- Closes the lower end of a lift cylinder in a stacker's mast, lets the oil in and stands the cylinder on its plate. 120 a year.
- Datum: the plate's top, on the cylinder's axis.
- Cylinder tube: 73 outside, 63 bore, welded on above.
- One M12 x 35 screw comes up through the 20 mm plate, on the axis.
- Oil: a stud fitting, M16 x 1.5 to ISO 9974, enters from the side with its axis 17 above the plate. It needs a flat 27 across and 15 of depth below it.
- The finished cylinder is lowered through a ring of 74.5 bore.
- Pressure: 15 MPa at the relief valve, 18 on test. At the end of the stroke the piston pulls the tube upward with the full force.

I turn it from S355 bar, which welds well to the tube. It is 73 across, the same as the tube, and the weld is dressed flush so that all of it passes the 74.5 ring.

A 62.6 spigot, 6 high, centres the tube. The outer edge has a 3.5 bevel for the weld. On test the pull is 18 x 3,117 = 56 kN, and over a 3.5 throat round the joint that makes about 73 MPa.

The body is 35 high, to hold the port at 17 and a 24 deep M12 thread from below. The port's drill point stops about 4 mm short of that thread. Oil rises from the port through an 8 mm hole, 18.5 off the axis, so it misses the thread as well. The 27 spot-face is cut 4.5 into the round side, which gives the seal a full flat.

CAD program (CadQuery, mm):

```python
"""Centre foot."""

import math
import cadquery as cq

PITCH = {3: 0.5, 4: 0.7, 5: 0.8, 6: 1, 8: 1.25, 10: 1.5, 12: 1.75, 16: 2}
PORT, PORT_PITCH, PORT_DEPTH, PORT_FACE, OIL_WAY = 16, 1.5, 22, (27, 4.5), 8  # hydraulic ports M16 x 1.5, ISO 9974
CENTRE = dict(bore=63, barrel=73)
FOOT_H = 35
FOOT_SPIGOT = 6
FOOT_THREAD = 24
PORT_H = 17
WELD_BEVEL = 3.5


def tan(angle):
    return math.tan(math.radians(angle))


def drill(plane, d, depth, core):
    """A blind hole along the plane's y that ends in the drill's point; core is the drill under a thread."""
    r = core / 2
    return (
        cq.Workplane(plane)
        .polyline([(0, 0), (d / 2, 0), (d / 2, depth), (r, depth), (0, depth + r / tan(59))])
        .close()
        .revolve(360, (0, 0), (0, 1))
    )


c = CENTRE
riser = c["barrel"] / 2 - PORT_DEPTH + OIL_WAY / 2  # how far from the axis the oil way rises from the port

spigot = (
    cq.Workplane("XY", origin=(0, 0, FOOT_H))
    .circle((c["bore"] - 0.4) / 2)
    .extrude(FOOT_SPIGOT)
    .faces(">Z").edges().chamfer(1)
)

# bevelled for the weld, which is dressed flush to pass the ring that the cylinder is lowered through
foot = (
    cq.Workplane("XY")
    .circle(c["barrel"] / 2)
    .extrude(FOOT_H)
    .faces("<Z").edges().chamfer(1)
    .faces(">Z").edges().chamfer(WELD_BEVEL)
    .union(spigot)
)

port_plane = cq.Plane(origin=(c["barrel"] / 2, 0, PORT_H), xDir=(0, 0, -1), normal=(0, 1, 0))
port_face = (
    cq.Workplane("YZ", origin=(c["barrel"] / 2, 0, PORT_H))
    .circle(PORT_FACE[0] / 2)
    .extrude(-PORT_FACE[1])
)
oil_way = (
    cq.Workplane("XY", origin=(riser, 0, PORT_H))
    .circle(OIL_WAY / 2)
    .extrude(FOOT_H + FOOT_SPIGOT - PORT_H)
)

result = (
    foot
    .cut(drill(port_plane, PORT, PORT_DEPTH, PORT - PORT_PITCH))
    .cut(port_face)
    .cut(oil_way)
    .cut(drill(cq.Plane.named("XZ"), 12, FOOT_THREAD, 12 - PITCH[12]))
)
```
